This seal keeps grease in a ball bearing and dirt out, and lets spent grease escape outward when fresh grease is pumped in. It is bonded to a flat steel washer, 46.2 mm outside, 39 mm inside and 0.4 mm thick, whose inner face lies 6 mm from the plane of the balls. From there the outer ring has a groove 1.4 mm wide and 47.2 mm across, behind a 46.4 mm mouth. The lip runs on a ground 34 mm diameter at up to 1,500 rpm, between -15 and 80 °C. The ball cage reaches 5.0 mm from the ball plane, and a turning disc begins at 8.1 mm. Make 100,000 a year.

Nitrile suits mineral grease, this temperature range and a lip speed of 2.7 m/s. It is compression moulded straight onto the washer, whose bare outer edge centres it in the mould.

The rim is 47.6 mm across when free, so it presses 0.2 mm into the bottom of the groove all round. The lip is 33.4 mm across when free, 0.3 mm tight per side. It slants outward at 40 degrees: grease from inside lifts it, while dirt from outside presses it down. Its 0.8 mm thickness is about the least that fills reliably in the mould.

The root of the lip stands 0.4 mm inside the washer's face, still 0.6 mm from the cage. The outer face ends flush with the groove, 0.7 mm from the turning disc.

CAD program (FreeCAD, mm):

```python
"""Insert seal. A bead snaps into the outer ring; the lip slants outward, so that it bends onto the inner ring and lets spent grease pass.
Z points outward from the washer's inner face, which lies 6 mm from the plane of the balls."""

from math import radians, sin, tan
import FreeCAD as App
import Part
from FreeCAD import Vector

INNER_D = 34
SEAL_W = 1.4
SEAL_GROOVE_D = 47.2
WASHER_OD, WASHER_ID, WASHER_T = 46.2, 39, 0.4  # it just passes the mouth, and backs the seal's rim in its groove
LIP_T, LIP_LAND, LIP_SLANT, LIP_ROOT = 0.8, 0.3, 40, 0.4  # as thin as nitrile fills the mould
LIP_GRIP, RIM_GRIP, RIM_LAND = 0.3, 0.2, 0.5  # lips and rim press on their seats

rim, lip, tip = SEAL_GROOVE_D / 2 + RIM_GRIP, INNER_D / 2 - LIP_GRIP, SEAL_W - LIP_LAND
run, back = 1 / tan(radians(LIP_SLANT)), lip + LIP_T / sin(radians(LIP_SLANT))
points = [Vector(x, 0, z) for x, z in (
    (WASHER_ID / 2, -LIP_ROOT), (WASHER_ID / 2, WASHER_T), (WASHER_OD / 2, WASHER_T),
    (rim, SEAL_W - RIM_LAND), (rim, SEAL_W), (WASHER_ID / 2 - LIP_LAND, SEAL_W),
    (back + (tip - LIP_ROOT) * run, LIP_ROOT), (back - LIP_LAND * run, SEAL_W), (lip, SEAL_W), (lip, tip),
    (lip + (tip + LIP_ROOT) * run, -LIP_ROOT))]
profile = Part.Face(Part.makePolygon(points + points[:1]))
seal = profile.revolve(Vector(0, 0, 0), Vector(0, 0, 1), 360)

result = seal
Part.show(result)
```
